Four guide blocks must be joined to the tower, belt drive and switches of a robot carriage, 300 times a year. With X from midway between the rails and Y forward from the tower's back, the blocks sit at X ±67, Y 49 and 220 (M5, 32 x 36 mm); the tower takes M6 at X 35 ±134, Y 45, at X 35 ±133.5, Y 120, and at X −75, 10 and 120, Y 10, with 8 mm dowels at X −20 and 150, Y 10; the drive takes M6 at X 14, Y 48, 80, 170 and 202, with dowels at Y 105 and 145. Idlers 28 mm wide dip through at X −27, Y 32 to 218, M12 switches stand at (0, 240), (26, 240), (94, 268) and (94, 171), a cable shelf screws on at X 180, Y 145 and 171, buffers meet both ends at X 29, and the tower brings 270 N m of roll.

Everything on the carriage takes its position from this piece, so it is milled from 6061-T6 precision plate, 290 x 295 x 16 mm.

The window for the idlers is 32 x 196 mm, which leaves 2 mm beside them and 5 mm at each end. It is also the weak section: beside it and a dowel hole, 91 mm of metal remains. Even if all 270 N m crossed there, 270,000 / (91 x 16² / 6) gives 70 MPa, well below the alloy's yield.

Block screws go in from above and tower screws from below, all with sunk heads. The drive's M6 threads are cut through the plate. Dowel holes are reamed 0.02 mm under size, so the pins press in here and locate the tower and drive without fitting. The shelf's two M5 threads go into the edge, in a jig. The plain front and back edges serve as stop faces for the buffers.

The part in build123d (millimetres):

```python
"""Carriage plate. The origin is on the underside, in the middle of the back edge: X 35, Y -15 in the brief. Forward is -y."""

from functools import cache
from build123d import *

UP = (0, 0, 1)
DOWN = (0, 0, -1)
BACK = (0, 1, 0)
RIGHT = (1, 0, 0)
CUT = Mode.SUBTRACT


def grid(us, vs):
    return [(u, v) for u in us for v in vs]


def pair(apart, middle=0):
    return (middle - apart / 2, middle + apart / 2)


def around(centres, pattern):
    return [(a + u, b + v) for a, b in centres for u, v in pattern]


PITCH = {3: 0.5, 4: 0.7, 5: 0.8, 6: 1, 8: 1.25, 10: 1.5}
CLEAR = {3: 3.4, 4: 4.5, 5: 5.5, 6: 6.6, 8: 9, 10: 11}
SINK = {4: 8, 5: 10, 6: 11, 8: 15}
PANEL_THREAD = (12, 1)
DOWEL = 8
PRESS = 0.02
LEAD_IN = 0.5
GUIDE = {
    20: dict(rail_h=17.5, waist=14.6, screw=5, hole=6, head=9.5, sink=8.5, high=30, gap=4.6, wide=44, long=77.5, steel=50.5, along=36, across=32, deep=6),
    15: dict(rail_h=15, waist=11, screw=4, hole=4.5, head=7.5, sink=5.3, high=28, gap=4.3, wide=34, long=61.4, steel=39.4, along=26, across=26, deep=5),
}
SPACER_T = 2
FOOT_T = 19.5
COLUMN_H = 261
FLANGE_AT = Vector(0, 0, FOOT_T + COLUMN_H)
FLANGE_T = 14.5
BEAM_AT = FLANGE_AT + (0, 0, FLANGE_T)
BEAM_H = 105
BEAM_TOP = BEAM_AT.Z + BEAM_H
RAILS_X = pair(134)
RAIL_SEAT = 1
BELT_X = -27
SWITCHES = {"home": (0, -255), "outside": (26, -255), "limit out": (94, -283), "limit in": (94, -186)}  # (x, y) from midway between the rails and from the plate's back edge
CARRIAGE_AT, CARRIAGE_W, CARRIAGE_L, CARRIAGE_T = Vector(35, 0, BEAM_TOP - RAIL_SEAT + GUIDE[20]["high"]), 290, 295, 16
DECK_Z = CARRIAGE_AT.Z + CARRIAGE_T
TRAVERSE_BLOCKS = grid(RAILS_X, (-64, -235))
IDLER_W = 28
DRIVE_AT = Vector(BELT_X + IDLER_W / 2 + SPACER_T, -140, DECK_Z)
DRIVE_SCREWS, DRIVE_DOWELS = grid([25], (*pair(154), *pair(90))), grid([25], pair(40))
UPRIGHT_AT = Vector(CARRIAGE_AT.X, -15, DECK_Z)
UPRIGHT_SCREWS = [*grid(pair(268), [-45]), *grid(pair(267), [-120]), *grid((-110, -25, 85), [-10])]
UPRIGHT_DOWELS = grid((-55, 115), [-10])
SHELF_AT, SHELF_SCREWS = CARRIAGE_AT + (CARRIAGE_W / 2, -173, CARRIAGE_T / 2), grid(pair(26), [0])


def spots(way, at=(0, 0, 0), pattern=((0, 0),)):
    """Places on a face that looks along way. The pattern runs along the two other axes, in the order x, y, z."""
    across = [k for k in range(3) if k != max(range(3), key=lambda i: abs(tuple(way)[i]))]
    axes = [Vector(RIGHT), Vector(BACK), Vector(UP)]
    side = axes[across[0]] - Vector(way) * axes[across[0]].dot(Vector(way))
    return [Location(Plane(Vector(at) + axes[across[0]] * u + axes[across[1]] * v, side, way)) for u, v in pattern]


def moved(places, inner):
    return [place * one for place in places for one in inner]


def oblong(us, vs, radius=0):
    return [(u, v, radius) for u, v in ((us[0], vs[0]), (us[1], vs[0]), (us[1], vs[1]), (us[0], vs[1]))]


def prism(axis, corners, span, mode=Mode.ADD):
    """A sketch of corners (u, v, radius), extruded along an axis."""
    plane, way = {"x": (Plane.YZ.offset(min(span)), RIGHT), "y": (Plane.XZ.offset(-min(span)), BACK), "z": (Plane.XY.offset(min(span)), UP)}[axis]
    with BuildSketch(plane) as sketch:
        Polygon(*[corner[:2] for corner in corners], align=None)
        for u, v, *radius in corners:
            if radius and radius[0]:
                fillet(sketch.vertices().sort_by_distance((u, v, 0))[0], radius[0])
    extrude(sketch.sketch, amount=max(span) - min(span), dir=way, mode=mode)


def rod(d, span, places=None, mode=Mode.ADD):
    with Locations(*moved(places or [Location()], [Pos(0, 0, sum(span) / 2)])):
        Cylinder(d / 2, max(span) - min(span), mode=mode)


def drilled(d, depth, places):
    rod(d, (-depth, 0), places, CUT)


def tapped(size, depth, places):
    """A blind thread, with three pitches of core hole under it."""
    drilled(size, depth, places)
    drilled(round(size - PITCH[size] + 0.01, 1), depth + 3 * PITCH[size], places)


def reamed(d, depth, places):
    """A hole to H7 with a lead-in."""
    drilled(d, depth, places)
    with Locations(*moved(places, [Pos(0, 0, -LEAD_IN / 2)])):
        Cone(d / 2, d / 2 + LEAD_IN, LEAD_IN, mode=CUT)


def counterbored(size, depth, sink, places):
    drilled(CLEAR[size], depth, places)
    drilled(SINK[size], sink, places)


def block_holes(size, centres):
    """The screws of guide blocks that run along the pattern's second axis."""
    return around(centres, grid(pair(GUIDE[size]["across"]), pair(GUIDE[size]["along"])))


@cache
def make_carriage_plate():
    drive, upright = DRIVE_AT - CARRIAGE_AT, UPRIGHT_AT - CARRIAGE_AT
    with BuildPart() as plate:
        half = CARRIAGE_W / 2
        prism("z", [(-half, 0, 4), (-half, -CARRIAGE_L, 22), (half, -CARRIAGE_L, 22), (half, 0, 4)], (0, CARRIAGE_T))
        prism("z", oblong(pair(IDLER_W + 4, BELT_X - CARRIAGE_AT.X), pair(196, drive.Y), 7), (0, CARRIAGE_T), CUT)  # the belt rises through here
        counterbored(5, CARRIAGE_T, 5.5, spots(UP, (-CARRIAGE_AT.X, 0, CARRIAGE_T), block_holes(20, TRAVERSE_BLOCKS)))
        counterbored(6, CARRIAGE_T, 7, spots(DOWN, (0, upright.Y, 0), UPRIGHT_SCREWS))
        drilled(6, CARRIAGE_T, spots(UP, drive, DRIVE_SCREWS))
        reamed(DOWEL - PRESS, CARRIAGE_T, spots(UP, drive, DRIVE_DOWELS) + spots(UP, upright, UPRIGHT_DOWELS))
        drilled(PANEL_THREAD[0], CARRIAGE_T, spots(DOWN, (-CARRIAGE_AT.X, 0, 0), SWITCHES.values()))
        tapped(5, 11, spots(RIGHT, SHELF_AT - CARRIAGE_AT, SHELF_SCREWS))
    return plate.part


result = make_carriage_plate()
```
